One pin is to serve three joints of a drone: six arm hinges, two leg pivots and two leg locks. In each it passes through 8 mm holes or slots in two outer walls whose outside faces are 54 mm apart, and it must come out for service with simple tools. The leg lock is the hardest case: on landing, two inner cranks, centred 20.8 mm either side of the middle, each press on it with 3.7 kN, while 3 mm side plates centred at 25.5 mm hold it. In the hinges and pivots bronze bushes run on it; all ten work outdoors, in rain and dust. That makes 800 a year.

The leg lock sizes the pin for all ten places. Each crank's 3.7 kN acts 4.7 mm from the middle of its side plate, so the pin bends with 17 N m. At 8 mm diameter that is 350 MPa. Plain 303 stainless would yield, so I turn it from 420 bar bought already tempered, with a yield of 600 MPa. No heat treatment follows, so nothing warps, and passivating is the only finish.

The shank is 7.96 mm, an easy slide in an 8 mm hole. A flat head, 12 mm across and 1.5 mm thick, stops one end. At the other an E-clip snaps into a groove 6 mm in diameter and 0.8 mm wide. The groove lies outside the walls, where the pin no longer bends, so it does not weaken it. The grip is 54.4 mm, which leaves 0.4 mm of end play for tolerances. A 0.4 mm chamfer leads the pin in.

CAD program (OpenSCAD, mm):

```openscad
// Hinge pin. It lies along z, with the underside of its head at z = 0; the middle between the walls is at z = 27.2, with the end play shared.

$fn = 96;

lead_in = 0.4;
fork_w = 54;
pin_d = 8;
pin_play = 0.04;
pin_head = [12, 1.5];      // diameter, height
pin_end_play = 0.4;
clip_groove = [6, 0.8];    // diameter, width
pin_tail = 1.7;

pin_grip = fork_w + pin_end_play;
pin_r = (pin_d - pin_play) / 2;
pin_end = pin_grip + clip_groove[1] + pin_tail;

groove = [
    [pin_r, pin_grip],
    [clip_groove[0] / 2, pin_grip],
    [clip_groove[0] / 2, pin_grip + clip_groove[1]],
    [pin_r, pin_grip + clip_groove[1]]
];

rotate_extrude()
    polygon(concat(
        [
            [0, -pin_head[1]],
            [pin_head[0] / 2, -pin_head[1]],
            [pin_head[0] / 2, 0],
            [pin_r, 0]
        ],
        groove,
        [
            [pin_r, pin_end - lead_in],
            [pin_r - lead_in, pin_end],
            [0, pin_end]
        ]
    ));
```
